Two of these, one at each side, hang a 1U drawer enclosure of up to 3 kg on the front posts of a 19-inch rack, so 2,000 are needed a year. From the enclosure's centreline, rack face (the front of these parts' plates, whose backs lie on the posts) and underside, the rack's M6 screws are at x 232.55, z 5.9 and 37.7, the face ends at x 241.3 and may be 43.6 mm high, and the enclosure's flat side is at x 215.35 with M4 threads at y 39 and 106 behind the rack face, z 21.8. A hand on the open drawer's door puts about 7.5 N·m of tipping moment on each side, and behind the plates everything, including a cable ring 6.5 mm deep under the same M4 screws, must stay inside x 225.

Width is short: from the enclosure's side to the rack's limit is 9.65 mm, and the ring takes 6.5. That leaves 3.15 mm, so I use 2 mm DC01 steel, which puts the ring's outside at 223.85.

The ear is an angle, laser cut, bent once and powder coated. Its long leg is a rail 27 mm high that reaches 135 mm back. The two M4 screws are 67 mm apart, so the tipping moment loads each with about 7,500 / 67 = 112 N across its axis.

Everything is symmetrical about mid-height, z 21.8: rail, screw holes and rack slots. The same piece therefore fits the other side when turned over, and one drawing and one bend cover all 2,000.

The rack holes are slots, 13 x 7 mm, to take up sideways differences between posts. Outer corners are rounded to 2.5 mm for the hands.

CAD program (OpenSCAD, mm):

```openscad
// Ear. The same ear serves both sides, turned over.

$fn = 96;

T = 1.5;  // the enclosure's sheet, the ear's is EAR_T; every inside bend radius is one thickness
M4_CLEAR = 4.5;
RACK_W = 482.6;
HEIGHT = 43.6;
RACK_HOLES_X = 465.1;
RACK_HOLES_Z = 31.75;
RACK_SLOT = [13, 7];
EAR_T = 2;
EAR_L = 135;
EAR_RAIL_H = 27;
MID_Z = HEIGHT / 2;
TRAY_X = 208;
PLAY = 0.5;  // the drawer's play takes up bends and powder coat, the cover's fit the coat
FIT = 0.15;
RUNNER_WEB = 1.5;
RUNNER_RIB = 2.2;
GUIDE_X = TRAY_X + PLAY;
RUNNER_X = GUIDE_X + RUNNER_WEB + RUNNER_RIB;
WALL_X = RUNNER_X + T;
SKIRT_X = WALL_X + FIT + T;
HOOK_SCREWS = [for (i = [0:2]) [39 + 67 * i, MID_Z]];

CORNER_R = 2.5;
eps = 0.01;

root = 2 * EAR_T;
top = HEIGHT;
rail = [MID_Z - EAR_RAIL_H / 2, MID_Z + EAR_RAIL_H / 2];

function arc(r, from, to, n = 24) =
    [for (i = [0:n]) let (a = from + (to - from) * i / n) r * [cos(a), sin(a)]];

// A quarter bend about the upright axis through `at`, from -x round to -y.
// Its ends run on by eps into the sheets they join.
module bend(at, length, t = T) {
    translate(at)
        linear_extrude(length)
            polygon(concat(
                [[-2 * t, eps]],
                arc(2 * t, 180, 270),
                [[eps, -2 * t], [eps, -t]],
                arc(t, 270, 180),
                [[-t, eps]]
            ));
}

module slot(size) {
    hull()
        for (s = [-1, 1])
            translate([s * (size[0] - size[1]) / 2, 0])
                circle(d = size[1]);
}

// The rack face, x from the skirt
module face() {
    width = RACK_W / 2 - SKIRT_X;

    translate([0, EAR_T, 0])
        rotate([90, 0, 0])
            linear_extrude(EAR_T)
                difference() {
                    hull() {
                        translate([root, 0])
                            square([width - root - CORNER_R, top]);
                        for (z = [CORNER_R, top - CORNER_R])
                            translate([width - CORNER_R, z])
                                circle(r = CORNER_R);
                    }
                    for (s = [-1, 1])
                        translate([RACK_HOLES_X / 2 - SKIRT_X, MID_Z + s * RACK_HOLES_Z / 2])
                            slot(RACK_SLOT);
                }
}

// All corners are rounded but the two at the bend: the outline starts short of root and is trimmed there.
module side_outline() {
    start = root - 2 * CORNER_R;

    intersection() {
        offset(r = -CORNER_R) offset(delta = CORNER_R)
            offset(r = CORNER_R) offset(delta = -CORNER_R)
                polygon([
                    [start, 0],
                    [2 * root, 0],
                    [2 * root, rail[0]],
                    [EAR_L, rail[0]],
                    [EAR_L, rail[1]],
                    [2 * root, rail[1]],
                    [2 * root, top],
                    [start, top],
                ]);
        translate([root, -1])
            square([EAR_L, top + 2]);
    }
}

module side() {
    rotate([90, 0, 90])
        linear_extrude(EAR_T)
            difference() {
                side_outline();
                for (i = [0:1])
                    translate(HOOK_SCREWS[i])
                        circle(d = M4_CLEAR);
            }
}

translate([SKIRT_X, 0, 0])
    union() {
        face();
        bend([root, root, 0], top, EAR_T);
        side();
    }
```
